- Holds the circuit board that reads a drive wheel's angle from a magnet on the motor shaft. Two per car, 40 a year.
- Datum: motor axis, on the inner face of the 1.5 mm aluminium wall that the motor is mounted on; distances run inward.
- Magnet: sits in a spinning cup, 8 mm across. Its face is at 5.0 mm.
- Board: 26 mm square, 1.6 thick, with 2.3 mm holes at two opposite corners, 10 mm from the axis in both directions. Its chip is 1.2 mm high, sits on the axis and needs a gap of 1 mm to the magnet.
- Motor threads: M3, 4 mm deep, behind the wall. Those 8 mm above and below the axis already hold screws, with heads 5.7 wide and 1.65 high. Those 9.5 mm to the front and rear are free.
- The motor must stay tight for years, and it gets warm.

The gap settles the height: magnet at 5.0, 1 mm of air and a 1.2 mm chip put the board's face at 7.2 mm. Two posts of 5.5 mm diameter reach that height at the board's holes. Each has a 1.75 mm hole for a small tapping screw.

The base is a disc of 26 mm diameter, 3 mm thick, held by the two free motor threads. With M3 x 8 screws, 3 mm of plastic and 1.5 of wall leave 3.5 mm in the motor, short of the 4 mm where they would come through.

The other two screws must clamp metal on metal, since plastic under a warm motor creeps and loosens. So the disc has a slot 6.4 mm wide that clears their heads, and a 10 mm opening that leaves 1 mm round the spinning cup.

It is printed flat in PETG, posts upward, without supports. The load is only a light board and the pull of its plug.

The part in CadQuery (millimetres):

```python
"""Sensor holder."""

import math

import cadquery as cq

M3_CLEAR = 3.3
MOTOR_HOLES = [(9.5, 0), (-9.5, 0), (0, 8), (0, -8)]  # 16 x 19 motor cross
HOLDER_HOLES, WALL_HOLES = MOTOR_HOLES[:2], MOTOR_HOLES[2:]  # the second pair clamps metal on metal
CUP_D = 8
HOLDER_T = 3
HOLDER_R = 13
HOLDER_H = 7.2
SENSOR_HOLES = [(10, 10), (-10, -10)]
HEAD_WELL_D = 6


def slot(ends, d, angle):
    """A slot through the holder's thickness, centred on the origin."""
    return cq.Workplane("XY").slot2D(math.dist(*ends) + d, d, angle).extrude(HOLDER_T)


def rounds(places, d, h):
    """Upright cylinders standing on the floor."""
    return cq.Workplane("XY").pushPoints(places).circle(d / 2).extrude(h)


result = (
    cq.Workplane("XY")
    .circle(HOLDER_R)
    .extrude(HOLDER_T)
    .union(slot(SENSOR_HOLES, 5.5, 45))
    .union(rounds(SENSOR_HOLES, 5.5, HOLDER_H))
    .cut(rounds([(0, 0)], CUP_D + 2, HOLDER_T))
    .cut(slot(WALL_HOLES, HEAD_WELL_D + 0.4, 90))
    .cut(rounds(HOLDER_HOLES, M3_CLEAR, HOLDER_T))
    .cut(rounds(SENSOR_HOLES, 1.75, HOLDER_H))
)
```
